- Turns the load table of a warehouse vehicle, to which it is fixed from below.
- Datum: the table's flat seat, facing down, and the table's axis.
- Pinion: module 2.5, 30 teeth, 20° pressure angle, 327.5 mm from the axis. Its teeth reach from 1 mm above the seat to 18 mm below.
- Ratio: 232 to 30.
- Centring: lugs under the table, 4 mm deep, with their outside at 264.95 mm radius.
- The table has twelve 6.6 mm holes at 274 mm radius; screws can only enter from above.
- A bearing ring of 260 mm radius turns with the table inside.
- Outside, a fixed skirt stands at 296.5 mm radius. Below, screw heads begin 18.8 mm under the seat.
- Torque: 150 N m peak, at up to 90°/s, both ways. Dust.
- 20,000 a year.

The ratio and centre distance give 232 teeth on a 580 mm pitch circle. The load there is light: 150 N m at 290 mm is about 520 N, and on a 16 mm face that bends a tooth to under 30 MPa. Hardened steel would be wasted. Ductile iron is enough, and it can be cast as a ring instead of cut from plate that is mostly hole.

The blank is sand cast. Seat, bore and holes are machined in one clamping, so the centring runs true to the seat, and the teeth are then hobbed.

The bore is 530 mm, which leaves 5 mm round the bearing ring and just fits over the lugs. A 1 mm chamfer at its upper edge leads it on. The tooth tips end at 292.5 mm, short of the skirt. Twelve M6 threads go through the ring itself, so screws from above need no nuts in the narrow room below.

The model, in build123d:

```python
"""Ring gear. z = 0 is its underside; its upper face, at z = 16, lies on the table's seat."""

from math import acos, atan2, cos, degrees, pi, radians, sin, tan
from build123d import *

def polar(radius, angle, about=(0, 0)):
    return about[0] + radius * cos(radians(angle)), about[1] + radius * sin(radians(angle))


def pitch_circle(radius, count, first=0, about=(0, 0)):
    return [polar(radius, first + 360 * k / count, about) for k in range(count)]


def slope(angle):
    return tan(radians(angle))


SIDES = LEFT, RIGHT = -1, 1
DRAFT = 1.5
GEAR_SCREWS = pitch_circle(274, 12, 15)
GEAR_BORE_R = 265
MODULE = 2.5
RING_TEETH = 232
RING_W = 16
BACKLASH = 0.2
CUT = Mode.SUBTRACT


def contour(corners, inset=0):
    """Lines and arcs through corners (u, v, radius), set in all round by inset."""
    points = [Vector(c[0], c[1]) for c in corners]
    hand = 1 if sum(a.cross(b).Z for a, b in zip(points, points[1:] + points[:1])) > 0 else -1
    bends = []
    for k, corner in enumerate(corners):
        before, after = (points[k] - points[k - 1]).normalized(), (points[(k + 1) % len(points)] - points[k]).normalized()
        turn = atan2(before.cross(after).Z, before.dot(after)) * hand
        inward = Vector(0, 0, hand).cross(before + after).normalized()
        at = points[k] + inward * (inset / cos(turn / 2))
        way = 1 if turn > 0 else -1
        radius = max(corner[2] - way * inset, 0.5) if len(corner) > 2 and corner[2] else 0
        run = radius * tan(abs(turn) / 2)
        bends.append((at - before * run, at + inward * (way * radius * (1 / cos(turn / 2) - 1)), at + after * run, radius))
    edges = []
    for k, (start, middle, end, radius) in enumerate(bends):
        edges.append(Edge.make_line(bends[k - 1][2], start))
        if radius:
            edges.append(Edge.make_three_point_arc(start, middle, end))
    return edges


def outline(corners, inset=0):
    return Face(Wire(contour(corners, inset)))


def turned(profile, at=(0, 0)):
    """A profile (radius, z, corner radius) revolved about an upright axis."""
    with BuildPart() as feature:
        revolve(Plane.XZ.location * outline(profile), Axis.Z)
    return feature.part.moved(Location((*at, 0))) if any(at) else feature.part


def boss(at, root, tip, d, draft=DRAFT):
    """A round boss or core pin, d across at its tip."""
    return turned([(0, root), (d / 2 + abs(tip - root) * slope(draft), root), (d / 2, tip), (0, tip)], at)


def gear_outline(teeth):
    """Involute spur teeth of 20 degrees, the first on +x."""
    pitch_r = MODULE * teeth / 2
    base_r, root_r, tip_r = pitch_r * cos(radians(20)), pitch_r - 1.25 * MODULE, pitch_r + MODULE

    def half(r):
        pressure = acos(min(base_r / r, 1))
        return degrees((pi * MODULE / 2 - BACKLASH) / (2 * pitch_r) + slope(20) - radians(20) - tan(pressure) + pressure)

    foot_r, edges = max(base_r, root_r), []
    for k in range(teeth):
        def point(r, hand, tooth=k):
            return polar(r, 360 * tooth / teeth + hand * half(r))
        for hand in SIDES:
            if foot_r > root_r:
                edges.append(Edge.make_line(point(root_r, hand), point(foot_r, hand)))
            edges.append(Edge.make_three_point_arc(point(foot_r, hand), point(pitch_r, hand), point(tip_r, hand)))
        edges.append(Edge.make_line(point(tip_r, -1), point(tip_r, 1)))
        edges.append(Edge.make_line(point(root_r, 1), point(root_r, -1, k + 1)))
    return Face(Wire(edges))


with BuildPart() as gear:
    extrude(gear_outline(RING_TEETH), amount=RING_W, dir=(0, 0, 1))
    Hole(GEAR_BORE_R)
    add(boss((0, 0), RING_W, RING_W - 2, 2 * GEAR_BORE_R - 2, 45), mode=CUT)
    with Locations(*GEAR_SCREWS):
        Hole(3)  # M6

result = gear.part
```
